- Top end of a GPS mast: it carries a round GPS and compass module.
- The module weighs 24 g and has a flat underside about 35 mm across. A double-sided foam pad, 20 x 14 x 1 mm, sticks it down.
- The mast is a 4 mm carbon fibre rod, bonded in from below.
- Nothing magnetic may sit near the compass.
- Vibration from the rotors, and knocks when the craft tips over.
- One per craft, 1,500 a year.

With a compass right above it, the part can't be steel. Aluminium 6061 is non-magnetic, and the shape is round throughout, so it is turned from bar.

A disc 22 mm across and 1.5 mm thick spans the length of the foam pad. Its top is left plain, with no hole or screw, so the adhesive has an unbroken face.

Below it a 7 mm boss takes the rod in a 4.05 mm bore, 8 mm deep. That is twice the rod's diameter, which lets the bond resist tipping, and the 0.05 mm of play is room for glue. The boss wall is about 1.5 mm, the same as the disc. The bore is blind and stops short of the pad's face. A 2 mm fillet joins boss and disc, where a knock on the module bends the part most.

The model, in FreeCAD:

```python
"""Mast dish. Its seat for the puck on z = 0, its boss toward +z."""

import FreeCAD as App
import Part
from FreeCAD import Vector

MAST_D = 4
MAST_PLAY = 0.05
DISH_D, DISH_T, DISH_BOSS, DISH_H, DISH_BORE, DISH_FILLET = 22, 1.5, 7, 11, 8, 2


def drilled(d, depth):
    """A blind hole down from z = 0, with the drill's point."""
    bore = Part.makeCylinder(d / 2, depth, Vector(0, 0, -depth))
    point = Part.makeCone(0, d / 2, 0.3 * d, Vector(0, 0, -depth - 0.3 * d))
    return bore.fuse(point).removeSplitter()


dish = Part.makeCylinder(DISH_D / 2, DISH_T)
dish = dish.fuse(Part.makeCylinder(DISH_BOSS / 2, DISH_H)).removeSplitter()
boss_foot = [
    e
    for e in dish.Edges
    if isinstance(e.Curve, Part.Circle)
    and abs(e.CenterOfMass.z - DISH_T) < 1e-4
    and abs(e.Curve.Radius - DISH_BOSS / 2) < 1e-4
]
dish = dish.makeFillet(DISH_FILLET, boss_foot)
dish = dish.cut(drilled(MAST_D + MAST_PLAY, DISH_BORE).translated(Vector(0, 0, DISH_H)))

result = dish
Part.show(result)
```
